Two of these form the floor of a bait boat's well, one each side of the centre line. When a latch is drawn, the bait's weight swings the flap down. The angler later pushes it shut by hand.

Datum: hinge axis, running fore and aft; mid-length of the well.
- The hinge is a 3 mm rod. Its supports stand 227 mm apart, face to face.
- The centre line is 51.5 mm inboard. The well's opening in the hull is 222.5 long, and the hull round it is 4.9 above the axis.
- At the aft end a latch nose, 6 wide, lies 27.3 inboard, with its top 1.9 below the axis. It reaches 3 mm under the flap and is pushed back by a 30° slope when the flap closes.
- Open at 90°, the flap meets a wall 5.9 outboard of the axis, 47 down. A magnet behind that wall, 25 down at mid-length, should hold a steel strip screwed to the flap. The strip is 34 × 10 × 0.6 mm and lies across the flap, on two 2.2 × 5 mm tapping screws 24 apart.
- It carries 1 kg of wet bait.
- 12,000 a year, half for each side.

I make the flap the same at both ends, so turning it round changes port into starboard and one mould makes all 12,000. Each end therefore has the ramp that meets the latch, 12 mm wide and sloped 30° like the nose.

The plate is 226 × 51.1 × 3 mm. That leaves 0.5 mm at each end and 0.4 to the centre line, too little for bait to fall through. Its top is 3.9 above the axis, 1 mm under the hull.

The latch holds only the middle of the aft edge, so the plate must resist twisting. Its 3 mm thickness does that (J = 51.1 × 3³ / 3 = 460 mm⁴, G about 3300 N/mm²). The bait's 10 N, 26 mm from the axis, twists it by 260 × 226 / (2 × 3300 × 460) = 0.019 rad, so the forward inner corner sinks about 1 mm. That doubles the gap under the hull there, but the 0.5 mm at the end stays and keeps the bait in. Against bending, a rib runs along the free edge and across each end, with three more between; they add little against twisting. The end rib comes down to 1.9 below the axis and rests on the latch. The edge rib is deeper and meets the wall when the flap is open.

Glass-filled PBT is stiff and takes up little water, so the 3.2 mm bore stays free on the rod. Two bosses at mid-length take the strip's screws.

The part in CadQuery (millimetres):

```python
"""Flap. About its hinge, along y; the same piece serves both sides."""

import math
import cadquery as cq

RIB = 1.6
DRAFT = math.tan(math.radians(1))
RIB_DRAFT = math.tan(math.radians(0.6))
WELL_Y = (-58, 160)
ROOF_Z, TUNNEL_X, TUNNEL_LEAN = 138, 56, math.tan(math.radians(1.5))
HINGE_X = 51.5
HINGE_Z = 133.1
FLAP_W = 51.1
FLAP_L = WELL_Y[1] - WELL_Y[0] + 8
FLAP_T = 3
KNUCKLE_R = 3.9
KNUCKLE_L = 12
FLAP_CATCH = 1.9
FLAP_PAD = 2
FLAP_STOP_X = 47
FLAP_RIB_YS = (-70, 0, 70)
ROD_HOLE = 3.2
STRIP_X = -25
STRIP_PITCH = 24
LATCH_X = 24.2
LEAD_IN, RAMP_W, RAMP_L = math.tan(math.radians(30)), 12, 1.5  # the slope of the nose, and of the ramp on the flap that meets it


def block(x0, x1, y0, y1, root, end, draft=RIB_DRAFT):
    """Has this outline at its free end, and grows toward its root by the draft."""
    w, l, grow = abs(x1 - x0), abs(y1 - y0), 2 * draft * abs(end - root)
    return (
        cq.Workplane("XY", origin=((x0 + x1) / 2, (y0 + y1) / 2, root))
        .rect(w + grow, l + grow)
        .workplane(offset=end - root)
        .rect(w, l)
        .loft(ruled=True)
    )


def post(x, y, root, end, d, draft=RIB_DRAFT):
    """A boss or core pin: d across at its free end."""
    h = abs(end - root)
    return cq.Solid.makeCone(d / 2 + draft * h, d / 2, h, cq.Vector(x, y, root), cq.Vector(0, 0, end - root))


FLAP_STOP = TUNNEL_X + TUNNEL_LEAN * (ROOF_Z - HINGE_Z + FLAP_STOP_X) - HINGE_X
STRIP_SCREWS = [(STRIP_X + side * STRIP_PITCH / 2, 0) for side in (1, -1)]


def knuckle_bore():
    r, end, inner = ROD_HOLE / 2, FLAP_L / 2, FLAP_L / 2 - KNUCKLE_L - 0.5
    return (
        cq.Workplane("XY")
        .polyline([(0, inner), (r + 0.02, inner), (r + 0.14, end - 0.6), (r + 0.75, end), (r + 0.75, end + 1), (0, end + 1)])
        .close()
        .revolve(360, (0, 0, 0), (0, 1, 0))
    )


def flap_ramp():
    """Leads the flap's end onto the latch's nose as it is pushed shut."""
    x, start = LATCH_X - HINGE_X, FLAP_L / 2 - RAMP_L
    out, top = RAMP_L + 1, KNUCKLE_R + 1
    room = block(x - RAMP_W / 2, x + RAMP_W / 2, start - 1, start + out, top, 0, DRAFT)
    wedge = (
        cq.Workplane("YZ", origin=(x, 0, 0))
        .polyline([(start - LEAD_IN, top), (start + out, KNUCKLE_R - out / LEAD_IN), (start + out, top)])
        .close()
        .extrude(RAMP_W, both=True)
    )
    return room.intersect(wedge)


half, under = FLAP_L / 2, KNUCKLE_R - FLAP_T
flap = (
    cq.Workplane("XZ")
    .circle(KNUCKLE_R)
    .extrude(half, both=True)
    .cut(block(-KNUCKLE_R - 1, KNUCKLE_R + 1, KNUCKLE_L - half, half - KNUCKLE_L, -KNUCKLE_R - 1, 0, 3 * DRAFT))
    .union(cq.Workplane("XY", origin=(-FLAP_W / 2, 0, under)).box(FLAP_W, FLAP_L, FLAP_T, centered=(True, True, False)))
    .union(cq.Workplane("XY", origin=(-KNUCKLE_R / 2, 0, 0)).box(KNUCKLE_R, FLAP_L, under, centered=(True, True, False)))
)

ribs = [block(-FLAP_STOP_X - 2, -FLAP_STOP_X, -half + 1, half - 1, under + 0.5, -FLAP_STOP)]  # meets the tunnel wall when open
ribs += [block(-FLAP_STOP_X - 1, -2.5, s * (half - 0.1), s * (half - 2.3), under + 0.5, -FLAP_CATCH) for s in (1, -1)]  # rests on the latch
ribs += [block(-FLAP_STOP_X - 1, -KNUCKLE_R - 1.5, y - RIB / 2, y + RIB / 2, under + 0.5, -FLAP_PAD) for y in FLAP_RIB_YS]
for rib in ribs:
    flap = flap.union(rib)
for x, y in STRIP_SCREWS:
    flap = flap.union(post(x, y, under + 0.5, -FLAP_PAD, 5))

screw_holes = (
    cq.Workplane("XY", origin=(0, 0, -FLAP_PAD))
    .pushPoints(STRIP_SCREWS)
    .circle(1.75 / 2)
    .extrude(FLAP_PAD + KNUCKLE_R - 1)
)
rod_hole = cq.Workplane("XZ").circle(ROD_HOLE / 2).extrude(half, both=True)
flap = flap.cut(screw_holes).cut(rod_hole)
for tool in (knuckle_bore(), flap_ramp()):
    flap = flap.cut(tool).cut(tool.mirror("XZ"))

result = flap
```
